Twelve capacitor elements, with separators between them and a board at each end, form a pack 134 × 327 mm in plan. We need something that holds this pack pressed together and insulates it from its steel can, which is the other pole. The first element stands at 36 kV to the can, 170 kV at impulse.

Heights are from the elements' lower foil ends. The upper foil ends are at 215 mm, and a live connecting foil lies at 237 mm. Separators and boards reach down to -5 mm. A pressboard pad covers the can's bottom, its top at -8 mm, and the pack's 10 kg must rest on it through this part. The steel lid is at 273.5 mm.

The can measures 147 × 340 mm inside. Leave 1.5 mm of oil all round, as its thin walls move with temperature. Everything is dried under vacuum and then flooded with oil. 120 a year.

One part can be both band and insulation if it is wound in place. Paper, wound tight round the pressed pack, keeps it together by its own tension. It dries under vacuum and soaks up the oil, so no air stays in the insulation.

The wall is 5 mm thick, which uses all the room but the 1.5 mm of oil. At 36 kV it sees at most 36 / 5 = 7.2 kV/mm.

Current could also creep round the paper's edges. The wall therefore stands 45 mm above the upper foil ends, which is 23 mm past the connecting foil, and still ends 13.5 mm below the lid. At the bottom the paper is folded in under the pack by 50 mm, 3 mm thick. The whole end element at 36 kV lies over this fold, and the pack rests on it. A window of 34 × 227 mm stays open in the middle.

The total height is 268 mm.

CAD program (CadQuery, mm):

```python
"""Pack wrap. Paper wound tight round the pressed pack: its band, and its insulation from the can.

z = 0 is the fold's underside, on the pad, 8 below the elements' lower foil ends.
"""

import cadquery as cq

ELEMENTS = 12
ELEMENT_W = 134
ELEMENT_T = 25
SEPARATOR_T = 1
ELEMENT_PITCH = ELEMENT_T + SEPARATOR_T
BOARD_T = 8
WRAP_T, WRAP_H, FOLD_T, FOLD_W = 5, 268, 3, 50  # stands 45 above the foils, and is folded in under them
PACK_L = ELEMENTS * ELEMENT_PITCH - SEPARATOR_T + 2 * BOARD_T

wrap = (
    cq.Workplane("XY")
    .rect(ELEMENT_W + 2 * WRAP_T, PACK_L + 2 * WRAP_T)
    .extrude(WRAP_H)
    .edges("|Z")
    .fillet(BOARD_T + WRAP_T)
)
opening = (
    cq.Workplane("XY")
    .rect(ELEMENT_W - 2 * FOLD_W, PACK_L - 2 * FOLD_W)
    .extrude(WRAP_H)
    .edges("|Z")
    .fillet(BOARD_T)
)
pack = (
    cq.Workplane("XY")
    .workplane(offset=FOLD_T)
    .rect(ELEMENT_W, PACK_L)
    .extrude(WRAP_H)
    .edges("|Z")
    .fillet(BOARD_T)
)

result = wrap.cut(opening).cut(pack)
```
